In a pool robot, water leaves the debris basket through windows in its walls. Design the filter for one side wall; both sides take the same piece.

The wall is polypropylene, 2 mm thick, with four windows, each 28.5 mm wide and 47 high, two by two with 6 mm bars between. The wall's inside face is flat over 75 mm of width and 118 of height, and the windows leave at least 4 mm of it free all round. Water flows outward at about 3.5 cubic metres an hour through this wall. The filter must hold back sand from 150 microns up, stand rinsing with a hose and rubbing by hand, and live in chlorinated water. 40,000 a year.

Sand of 150 microns sets the opening, so the filter is a woven polypropylene fabric of 120 microns, 0.3 mm thick. Being the same plastic as the basket, it can be heat-welded to it without glue or a frame.

One piece covers all four windows. It is 71 x 108 mm, which gives a 4 mm weld margin round the group, and it can be welded to the 6 mm bars as well. Four separate pieces would need more handling, with no room for two margins on a bar.

It goes on the inside of the wall, so the flow presses it against the bars and doesn't peel it off. Through 54 cm² of window the water moves at about 0.18 m/s.

The corners are rounded to 3 mm, so that they don't lift when the basket is rubbed clean. The piece is cut from the roll with a steel-rule die.

The part in build123d (millimetres):

```python
"""Side mesh."""

import math
from build123d import *

DRAFT = 1
BASKET_X = (20, 159)
BASKET_W = 176
BASKET_TOP = 195
BASKET_WALL = 2
MESH_T = 0.3
BASKET_WINDOWS_Z = (80, 180)
SIDE_WINDOWS_X = (82, 145)


def at(origin, way, x_dir=None):
    return Location(Plane(origin, x_dir=x_dir, z_dir=way))


def basket_walls():
    """Each mesh wall: a frame on its inside face, z outward and y up, with its width and its columns of windows."""
    z, lean = sum(BASKET_WINDOWS_Z) / 2, math.tan(math.radians(DRAFT))
    less = BASKET_WALL + (BASKET_TOP - z) * lean
    frame = lambda x, y, dx, dy: at((x - dx * less, y - dy * less, z), (dx, dy, -lean), (-dy, dx, 0))
    x0, x1 = SIDE_WINDOWS_X
    return [(frame(BASKET_X[1], 0, 1, 0), 146, 4), *((frame((x0 + x1) / 2, side * BASKET_W / 2, 0, side), x1 - x0, 2) for side in (1, -1))]


MESH_H = BASKET_WINDOWS_Z[1] - BASKET_WINDOWS_Z[0]
width = basket_walls()[1][1]
height = MESH_H

with BuildPart() as cloth:
    with BuildSketch():
        RectangleRounded(width + 8, height + 8, 3)
    extrude(amount=MESH_T)

result = cloth.part
```
